- The moving half of a drone arm's folding joint.
- Datum: the fold axis (z), at mid-height; x runs along the arm.
- Frame: two ears, inner faces at z = ±35 mm, 15 mm thick, with a flat edge at x = 15 that the open arm stops on.
- Hinge: a 12 mm pin in two flanged bushes, 14 mm outside, 12 mm long, flange 1 mm.
- Arm: carbon tube, 50 mm outside, axis at y = -20, starting at x = 35.
- Lock: a hook 14 mm thick pulls on an 8 x 36 mm pin at (38, -60). An M6 ball plunger at (48.5, -57.5) and an M5 switch at (21, -48) go with it.
- Cables pass from tube to frame through the joint.
- Load: 560 N upward at x = 780.
- Outdoors, washed daily; 4,000 a year.

Thrust bends this joint by 560 × 0.78 = 437 N m, over and over, so I want wrought metal: 6061-T6, forged flat with 3° draft and then machined.

Two lugs, each 17.8 mm thick, fill the space between the ears, with 0.2 mm play a side once the bush flanges are on. They are reamed in one pass, so the bushes line up. The 32 mm gap between them is the cables' way. Shoulders at x = 15 reach 41 mm up and down and stop on the ears. Upper shoulder and lower lug are 63 mm apart, so the bush carries about 7 kN.

The tube is bonded in a 50.2 mm bore, 69 mm deep, with two M5 screws as a second hold. The wall is 3.4 mm toward the mouth.

A side lug holds the catch pin across a 17 mm slot, so the pin is supported on both sides of the hook. The detent is tapped into the same lug, and the switch into the sleeve's side at the foot of the slot.

CAD program (build123d, mm):

```python
"""Arm sleeve. The moving hinge half: two bushed lugs between the ears, reamed in line, shoulders that stop on them, a slotted lug for the catch pin and the detent."""

import functools
import math
from build123d import *

DRAFT = 1
FORGE_DRAFT = 3
LEAD_IN = 0.5
BUSH_D = 14
EAR_R = 15
ARM_OFFSET = -20
TUBE_FROM = 35
SLEEVE_END, SLEEVE_D, SLEEVE_BORE, CABLE_WAY, LUG_Z, LUG_GAP = 104, 57, 50.2, 44, 33.8, 16
SLEEVE_PLAN = [(-18, -2), (12, -48), (58, -48), (58, 8), (22, 11), (-8, 17)]
SLEEVE_SIDE = [(-20, 35.5), (9, 35.5), (13, 41), (24, 41), (57, 17), (58, 0)]
CATCH_AT, CATCH_D, CATCH_L, CATCH_SLOT, CATCH_FLOOR = (38, -60), 8, 36, 17, -48
SLEEVE_SCREW_X = 85
SWITCH_X = 21
SWITCH_STUD = 6
DETENT_AT = (48.5, -57.5)
PITCH = {3: 0.5, 4: 0.7, 5: 0.8, 6: 1, 8: 1.25}
X, Y, Z = Vector(1, 0, 0), Vector(0, 1, 0), Vector(0, 0, 1)


def facing(at, out):
    """A place whose z points along out."""
    return Location(Plane(Vector(at), z_dir=Vector(out)))


def both_flanks(half):
    """Points and their mirror images in y, in the order of an outline."""
    return [*half, *((x, -y) for x, y in half[::-1] if y)]


def outline(points, radius=0):
    with BuildSketch() as sketch:
        with BuildLine():
            Polyline(points, close=True)
        make_face()
        if radius:
            fillet(sketch.vertices(), radius)
    return sketch.face()


def oblong(x0, x1, y0, y1, radius=0):
    return outline([(x0, y0), (x1, y0), (x1, y1), (x0, y1)], radius)


def prism(face, z0, z1, draft=0, plane=Plane.XY):
    """A face drawn from z0 to z1; with draft it narrows on the way."""
    with BuildPart() as body:
        extrude(face, abs(z1 - z0), taper=draft)
    solid = body.solid() if body.solid().center().Z * (z1 - z0) > 0 else body.solid().mirror(Plane.XY)
    return plane.location * Pos(0, 0, z0) * solid


def parted(face, below, above, draft, plane=Plane.XY):
    """A face drawn both ways from the parting plane."""
    return prism(face, 0, above, draft, plane) + prism(face, 0, -below, draft, plane)


def post(at, d, z0, z1, draft=DRAFT):
    """A round boss or core pin, d across at z0, narrowing toward z1."""
    plane, h = Plane((*at, z0), z_dir=(0, 0, z1 - z0)), abs(z1 - z0)
    return Solid.make_cone(d / 2, d / 2 - h * math.tan(math.radians(draft)), h, plane) if draft else Solid.make_cylinder(d / 2, h, plane)


def rod(a, b, d):
    a, b = Vector(a), Vector(b)
    return Solid.make_cylinder(d / 2, (b - a).length, Plane(a, z_dir=b - a))


def turned(profile):
    """Points (radius, z) revolved about z."""
    with BuildPart() as body:
        revolve(Plane.XZ * outline(profile), Axis.Z)
    return body.solid()


def lead_in(at, inward, d):
    """The chamfer at the mouth of a bore."""
    return facing(at, inward) * post((0, 0), d + 2 * LEAD_IN, 0, 2 * LEAD_IN, 45)


def hole(at, along, d, depth, **finish):
    return {"at": tuple(at), "along": tuple(along), "d": d, "depth": depth, **finish}


def tapped(at, along, size, depth):
    """A hole tapped to depth, and drilled two pitches deeper."""
    return hole(at, along, round(size - PITCH[size] + 0.01, 1), depth + 2 * PITCH[size], tap=size, tap_depth=depth)


def reamed(at, along, d, depth, chamfer=0):
    return hole(at, along, round(d - 0.3, 1), depth, ream=d, **({"countersink": round(d + 2 * chamfer, 1)} if chamfer else {}))


def drill(holes):
    """Cuts the holes, with their drill points, from the part being built."""
    for h in holes:
        r, depth = h.get("ream", h["d"]) / 2, h["depth"]
        mouth = [(h["tap"] / 2, 0), (h["tap"] / 2, h["tap_depth"]), (r, h["tap_depth"])] if "tap" in h else [(r, 0)]
        if "countersink" in h:
            mouth = [(h["countersink"] / 2, 0), (r, h["countersink"] / 2 - r)]
        add(facing(h["at"], h["along"]) * turned([(0, 0), *mouth, (r, depth), (0, depth + 0.6 * r)]), mode=Mode.SUBTRACT, clean=False)


def cut(*solids):
    add(list(solids), mode=Mode.SUBTRACT)


@functools.cache
def arm_sleeve_forging():
    x, y = CATCH_AT
    with BuildPart() as sleeve:
        add(parted(outline(SLEEVE_PLAN, 8), 42, 42, FORGE_DRAFT))
        add(prism(outline(both_flanks(SLEEVE_SIDE)), -30, 70, plane=Plane.XZ), mode=Mode.INTERSECT)
        add(Pos(0, ARM_OFFSET, 0) * Rot(0, 90, 0) * turned([(0, 24), (27, 24), (30.5, 32), (30.5, 56), (SLEEVE_D / 2, 66), (SLEEVE_D / 2, SLEEVE_END),
                                                            (0, SLEEVE_END + 2)]))
        add(parted(outline([(x - 16, -42), (x - 9, y - 9), (x + 17, y - 9), (x + 19, -42)], 7), CATCH_L / 2, CATCH_L / 2, FORGE_DRAFT))
        add([post((SLEEVE_SCREW_X, ARM_OFFSET), 16, s * 22, s * 31, 15) for s in (1, -1)])
    return sleeve.part


SWITCH = facing((SWITCH_X, CATCH_FLOOR, 0), -Y)
SLEEVE_HOLES = [reamed((0, 0, LUG_Z), -Z, BUSH_D, 2 * LUG_Z + 2, LEAD_IN), hole((0, 0, -LUG_Z), Z, BUSH_D, 1, countersink=BUSH_D + 2 * LEAD_IN),
                reamed((*CATCH_AT, CATCH_L / 2), -Z, CATCH_D - 0.03, CATCH_L + 2), tapped(SWITCH.position, Y, 5, SWITCH_STUD + 2),
                tapped((*DETENT_AT, CATCH_L / 2), -Z, 6, 12), *(tapped((SLEEVE_SCREW_X, ARM_OFFSET, s * 31), Z * -s, 5, 8) for s in (1, -1))]

with BuildPart() as sleeve:
    add(arm_sleeve_forging())
    cut(*(prism(oblong(-30, EAR_R, -70, 30), z0, z1) for z0, z1 in ((LUG_Z, 50), (-LUG_GAP, LUG_GAP), (-50, -LUG_Z))))
    cut(rod((TUBE_FROM, ARM_OFFSET, 0), (120, ARM_OFFSET, 0), SLEEVE_BORE), rod((EAR_R - 1, ARM_OFFSET, 0), (40, ARM_OFFSET, 0), CABLE_WAY))
    cut(prism(oblong(10, 70, -80, CATCH_FLOOR), -CATCH_SLOT / 2, CATCH_SLOT / 2), rod((SLEEVE_END, ARM_OFFSET, 0), (120, ARM_OFFSET, 0), 70))
    cut(lead_in((SLEEVE_END, ARM_OFFSET, 0), -X, SLEEVE_BORE))
    drill(SLEEVE_HOLES)

result = sleeve.part
```
